An ultrasonic atomizer turns dilute peroxide into fog and needs 58 mm of liquid at all times. Design the basin that holds it, hung under a tank's lid. Datum: centre of the tank's mouth at the lid's underside; y to the back; sizes in mm.

The mouth is 184 × 238, corner radius 49. The full tank's level is 205 below the lid. Pilot holes for 2.9 mm tapping screws in the lid: (±85, −41), (±85, 49), (0, −104), (0, 112). Three 3 mm cables pass the rim at (28, −109). A 76 mm fan opening at (0, −46) and a 46 mm fog outlet at (0, 66) must open into the basin.

The floor carries the atomizer, 99 across, at (0, 30) with M4 screws 60 apart; a 20 mm overflow pipe at (−32, −42); a 12 mm feed pipe at (34, −30), both welded in PP; M10 fittings at (−2, −60) and (31, −61). Total load 23 N. 300 a year.

Peroxide and pipes welded in PP settle the material. A deep open shape at 300 a year suits vacuum forming, with the holes drilled in a jig afterwards.

The opening is 150 × 196 mm, centred 4 mm behind the mouth's centre. It takes in both the fan and the fog outlet, and leaves a wider rim in front, where the cables pass. At 180 mm deep with a 3 mm floor, the underside stays 22 mm above the full tank's level. Walls lean 3 degrees to release from the mould, and the floor still measures 131 × 177 mm over its 8 mm rounded edge, enough for the atomizer and four fittings.

The flange is 183 × 237 mm. It fills the mouth with 0.5 mm of play and so centres the lid.

The draw is deeper than the basin is wide, and the basin has 4.6 times the area of its opening. The sheet must start much thicker than 3 mm: drawn from the opening alone, an average of 3 mm would take 14 mm. So it is formed over a male mould and clamped well outside the flange. In a frame of 330 × 380 mm the area grows 1.8 times, and an 8 mm sheet leaves 4.4 mm on average.

Floor and flange then come out up to 8 mm thick, not 3 mm as drawn, and the screws and M10 fittings are too short for that. Their seats must be spot-faced from outside to 3 mm in the drilling jig. The seat at (31, −61) must also be milled open to the floor's front edge, as the level switch's cable leaves sideways there, 2.5 mm below the seat. The underside still stays 17 mm above the full tank's level. The floor's corners and the walls need measuring on the first pieces.

The part in CadQuery (millimetres):

```python
"""Mist basin, drawn upside down: z = 0 is the lid's underside, and z points down into the tank.

The origin is the opening's centre, 4 behind the mouth's centre, and x is reversed.
In the constants, y counts from a point 4 in front of the mouth's centre.
"""

import math
import cadquery as cq


def sin(angle):
    return math.sin(math.radians(angle))


def cos(angle):
    return math.cos(math.radians(angle))


def both(*points):
    """Each point and its mirror image in x."""
    return [(s * p[0], *p[1:]) for p in points for s in (1, -1)]


def four(x, y, y0=0):
    return both((x, y0 - y), (x, y0 + y))


THIN_WALL = 3
TANK_Y = 4
TANK_W = 226
TANK_L = 280
TANK_R = 70
TANK_LAND = 21
DRAFT = 3
LID_PLAY = 0.5
GLAND_WAY = 11
LID_GLANDS = ((28, -105), (-58, 45))
BASIN_Y = 8
BASIN_W = 150
BASIN_L = 196
BASIN_R = 40
BASIN_DEEP = 180
BASIN_SCREWS = [*four(BASIN_W / 2 + 10, 45, BASIN_Y), (0, BASIN_Y - BASIN_L / 2 - 10), (0, BASIN_Y + BASIN_L / 2 + 10)]
ATOMIZER_Y = 34
ATOMIZER_PITCH = 60
OVERFLOW_AT, OVERFLOW_D, FEED_AT, FEED_D, VALVE_AT, FLOAT_AT = (-32, -38), 20, (34, -26), 12, (-2, -56), (31, -57)
FAR = 600  # more than the basin's depth
CLEAR = {3: 3.4, 4: 4.5, 5: 5.5, 6: 6.6}  # clearance holes
TAPPING = {2.9: 3.2, 3.5: 4}
ATOMIZER_HOLES = both((ATOMIZER_PITCH / 2, ATOMIZER_Y))


def holes(*groups):
    """Round holes as a sketch; each group is a diameter and its places."""
    sketch = cq.Sketch()
    for d, places in groups:
        sketch = sketch.push(places).circle(d / 2).reset()
    return sketch


def rounded(width, length, radius):
    return cq.Sketch().rect(width, length).vertices().fillet(radius).reset()


def tapered(width, length, radius, low, high):
    """A round-cornered block that has this size at z = 0 and narrows upward by DRAFT."""
    sections = []
    for z in (low, high):
        less = z * sin(DRAFT) / cos(DRAFT)
        section = rounded(width - 2 * less, length - 2 * less, radius - less)
        sections.append(section.moved(cq.Location((0, 0, z))))
    return cq.Workplane("XY").placeSketch(*sections).loft(ruled=True)


def tank_outline(inset):
    outline = rounded(TANK_W - 2 * inset, TANK_L - 2 * inset, TANK_R - inset)
    return outline.moved(cq.Location((0, TANK_Y, 0)))


def basin_body(grow, margin=40):
    """The basin upside down on its flange."""
    flange = (
        cq.Workplane("XY", origin=(0, 0, grow))
        .rect(BASIN_W + 2 * margin, BASIN_L + 2 * margin)
        .extrude(-20)
    )
    # the edges where the walls meet the flange
    foot = cq.selectors.BoxSelector(
        (-BASIN_W / 2 - 20, -BASIN_L / 2 - 20, grow - 1),
        (BASIN_W / 2 + 20, BASIN_L / 2 + 20, grow + 1),
    )
    return (
        tapered(BASIN_W + 2 * grow, BASIN_L + 2 * grow, BASIN_R + grow, grow, BASIN_DEEP + grow)
        .faces(">Z").edges().fillet(8 + grow)
        .union(flange)
        .edges(foot).fillet(6 - grow)
    )


def basin_flange():
    """It fills the tank's mouth, and so centres the lid."""
    return tank_outline(TANK_LAND + LID_PLAY).moved(cq.Location((0, -BASIN_Y, 0)))


BASIN_HOLES = [(d, [(-x, y - BASIN_Y) for x, y in places]) for d, places in  # four kinds in the floor, two in the flange
               ((OVERFLOW_D, [OVERFLOW_AT]), (FEED_D, [FEED_AT]), (10.2, [VALVE_AT, FLOAT_AT]), (CLEAR[4], ATOMIZER_HOLES), (TAPPING[2.9], BASIN_SCREWS), (GLAND_WAY, LID_GLANDS[:1]))]

basin = (
    basin_body(THIN_WALL)
    .cut(basin_body(0, 50))
    .intersect(cq.Workplane("XY").placeSketch(basin_flange()).extrude(FAR))
    .cut(cq.Workplane("XY").placeSketch(holes(*BASIN_HOLES)).extrude(FAR))
)

result = basin
```
